The lower hinge of a refrigerator door sits below the cabinet's bottom edge, but the cabinet's threads are above it. Design the part that links the two; 2,000 a year.

Datums are the floor, the cabinet's front face and the hinge axis, which stands 43 mm in front of that face. The cabinet has three M5 threads at 156.5 mm height, 5.5, 35 and 64.5 mm to the left of the axis. Its bottom edge is at 145 mm, folded to an outside radius of 1.6 mm, and behind the face 15 mm are free between 113 and 135 mm height. The hinge's angle bracket is 70 mm wide and lies against the front of your part from 113 to 145.5 mm. Its M6 screws are 1.5 and 43.5 mm left of the axis at 126 mm, and 22.5 mm left at 120.5 mm.

The door's rear corner sweeps past 5.6 mm in front of the cabinet, from 155 mm height upward; a plate under the door passes at 7.5 mm, from 149 mm. The gasket's lower edge is at 165.5 mm. A castor pedal swings below 110 mm. The cabinet's side is 22 mm to the right of the axis.

The door's 196 N act on the axis. Rinse water may drip here.

A flat plate on the cabinet's face, hanging below its bottom edge, reaches both sets of screws. It is laser cut from 4 mm S355 and zinc plated against dripping water.

It spans 113 to 164 mm in height, between the castor pedal and the gasket, and is 97 mm wide. The lower part stands free, so the bracket's three M6 screws get their nuts behind it.

The M5 holes are countersunk. The door's rear corner passes only 1.6 mm in front of this plate, and a raised screw head would be struck.

The door's weight bends the plate over the cabinet's bottom edge with 196 N × 43 mm = 8.4 N m. The outer two M6 holes leave 84 mm of width: 8,430 / (84 × 4² / 6) = 38 MPa. The fold rounds that edge, so the plate bears 1.6 mm higher up. The M5 screws pull about 10 mm above that line, so they share 840 N, or 280 N each.

Four further holes, one of 6.6 mm and three of 5 mm, take no screw. Corners are rounded to 2 mm.

CAD program (build123d, mm):

```python
"""Hinge plate. x runs to the right from the cabinet's middle, with the hinge axis at x = 326.5;
y runs backward from the cabinet's front face, z upward from the floor."""

from build123d import *

CLEAR = 5
M5_CLEAR = 5.6
M6_CLEAR = 6.6
HINGE_FOOT = 113
ANGLE_X = 304
HINGE_T, HINGE_X, HINGE_Z, HINGE_PITCH = 4, 291.5, 156.5, 29.5  # plate thickness; middle M5 screw's x and z, and the pitch
TO_FRONT = Rot(90, 0, 0)
SIDES = (-1, 1)
HINGE_ROW = [Pos(k * HINGE_PITCH, 0) for k in (-1, 0, 1)]
LOW_HINGES = [Pos(s * HINGE_X, 0, HINGE_Z) * TO_FRONT for s in SIDES]
ANGLE_SCREWS = [Pos(ANGLE_X + x, -2 * HINGE_T, z) * TO_FRONT for x, z in ((-21, 126), (0, 120.5), (21, 126))]
CUT = Mode.SUBTRACT


def block(x0, x1, y0, y1, z0, z1, mode=Mode.ADD):
    with Locations((x0, y0, z0)):
        Box(x1 - x0, y1 - y0, z1 - z0, align=Align.MIN, mode=mode)


def holes(places, d, reach=12):
    with Locations(*places):
        Cylinder(d / 2, 2 * reach, mode=CUT)


with BuildPart() as p:
    block(245, 342, -HINGE_T, 0, HINGE_FOOT, 164)
    fillet(p.edges().filter_by(Axis.Y), 2)
    with Locations(*[LOW_HINGES[1] * h * Pos(0, 0, HINGE_T) for h in HINGE_ROW]):
        CounterSinkHole(M5_CLEAR / 2, 5.6, counter_sink_angle=90)
    holes([*ANGLE_SCREWS, Pos(259, 0, 132) * TO_FRONT], M6_CLEAR)
    holes([Pos(x, 0, z) * TO_FRONT for x, z in ((252, 122), (252, 147), (277, HINGE_Z))], CLEAR)

result = p.part
```
